Measured rearward from the lock nut's rear face, in mm.
- Turns a camera head by its hollow shaft: 19.98 across, ending at 14.5, with a flat 9.2 from the axis centred at 4.
- The driving pinion has 20 teeth of module 0.5, stands at 10.5 to 14.5, and is 25 from the axis. Its 8.4 mm hub reaches forward to 6.5.
- The head must turn at a quarter of the pinion's speed, about 5 rpm, with 1 N m and 1.4 at peak.
- Opposite the flat, at 3, the shaft has a 2.5 mm air hole that must stay open to the space around it.
- A switch in a fixed plate at 15 senses a 3 × 2 magnet, off the axis by 11 towards the flat and 10 to the left, seen from the rear with the flat up.
- Spacers, 8 across, stand with their centres 29 from the axis.
- Dry, sealed tube; 120 a year.

A quarter of the speed means 80 teeth, and 0.5 × (80 + 20) / 2 gives the 25 mm centres. The tips are 41 mm across and clear the spacers by 4.5 mm.

The load is small: 1,400 / 20 = 70 N on a 4 mm face, about 80 MPa at the tooth root. Brass C360 carries that, runs quietly on light grease, and turns and hobs easily.

- **Teeth** sit at the rear, level with the pinion, and end 0.5 mm short of the plate.
- **Hub:** 32 mm across, from the nut to the teeth. It leaves almost 5 mm to the pinion's hub and gives the set screw 6 mm of thread.
- **Set screw:** M4 at 4 mm, on the shaft's flat, which sets the gear's angle. The round bore would let it be tightened anywhere, and off the flat the hub shuts the air hole, so a 2 mm pin stands in the vent and the shaft's hole while the screw is tightened, and is then drawn out.
- **Vent:** a 2.5 mm hole at 3 mm on the opposite side. With the screw on its flat, it lines up with the shaft's.
- **Magnet:** a blind hole of 3.05 mm, 2 deep, in the rear face.

CAD program (CadQuery, mm):

```python
"""Roll gear. z runs rearward along the axis, with the lock nut's rear face at z = 89; x points to the shaft's flat."""

from math import acos, cos, pi, radians, sin, tan
import cadquery as cq

LEAD = 0.5  # lead-in of bores and shaft ends
BACKLASH = 0.06  # in modules
HOUSING_TO = 79
HEAD_MODULE = 0.5
ROLL_TEETH = 80
HEAD_FACE = 4
POST_L = 25
NUT_RING_T = 3
LOCK_NUT_T = 7
ROLL_PLATE_Y = HOUSING_TO + POST_L
ROLL_GEAR_Y = HOUSING_TO + NUT_RING_T + LOCK_NUT_T
ROLL_SHAFT_TO = ROLL_PLATE_Y - 0.5
ROLL_HOME = (11, 10)


def half_tooth(module, teeth, radius, backlash):
    """Half the angle that an involute tooth takes at that radius."""
    involute, base = lambda a: tan(a) - a, module * teeth / 2 * cos(radians(20))
    return (pi / 2 - backlash / module) / teeth + involute(radians(20)) - involute(acos(min(base / radius, 1)))


def spur_gear(module, teeth, z0, z1):
    """An involute spur gear between z0 and z1, with a tooth on +x."""
    pitch = module * teeth / 2
    tip, root, foot = pitch + module, pitch - 1.25 * module, pitch - 0.75 * module
    tip_a, pitch_a, foot_a = [half_tooth(module, teeth, r, BACKLASH * module) for r in (tip, pitch, foot)]

    def polar(r, a):
        return (r * cos(a), r * sin(a))

    profile = cq.Workplane("XY", origin=(0, 0, z0)).moveTo(*polar(foot, -foot_a))
    for k in range(teeth):
        mid = 2 * pi * k / teeth
        profile = (
            profile.threePointArc(polar(pitch, mid - pitch_a), polar(tip, mid - tip_a))
            .lineTo(*polar(tip, mid + tip_a))
            .threePointArc(polar(pitch, mid + pitch_a), polar(foot, mid + foot_a))
            .threePointArc(polar(root, mid + pi / teeth), polar(foot, mid + 2 * pi / teeth - foot_a))
        )
    return profile.close().extrude(z1 - z0)


ROLL_SET_Y = ROLL_GEAR_Y + 4
ROLL_VENT_D, ROLL_VENT_Y = 2.5, ROLL_GEAR_Y + 3  # opposite the set screw, the vent continues the shaft's air hole through the hub
HUB_D, BORE_D = 32, 20

# Hub and teeth
gear = (
    cq.Workplane("XY", origin=(0, 0, ROLL_GEAR_Y))
    .circle(HUB_D / 2)
    .extrude(ROLL_SHAFT_TO - HEAD_FACE - ROLL_GEAR_Y)
    .faces("<Z")
    .chamfer(0.3)
    .union(spur_gear(HEAD_MODULE, ROLL_TEETH, ROLL_SHAFT_TO - HEAD_FACE, ROLL_SHAFT_TO))
)

# Bore with a lead-in at both ends
gear = (
    gear.cut(cq.Workplane("XY", origin=(0, 0, ROLL_GEAR_Y)).circle(BORE_D / 2).extrude(ROLL_SHAFT_TO - ROLL_GEAR_Y))
    .edges("%CIRCLE")
    .filter(lambda e: abs(e.radius() - BORE_D / 2) < 1e-4)
    .chamfer(LEAD)
)

# Set screw, vent and home hole
gear = (
    gear.cut(cq.Workplane("YZ", origin=(0, 0, ROLL_SET_Y)).circle(4 / 2).extrude(20))
    .cut(cq.Workplane("YZ", origin=(0, 0, ROLL_VENT_Y)).circle(ROLL_VENT_D / 2).extrude(-20))
    .cut(cq.Workplane("XY", origin=(*ROLL_HOME, ROLL_SHAFT_TO)).circle(3.05 / 2).extrude(-2))
)

result = gear
```
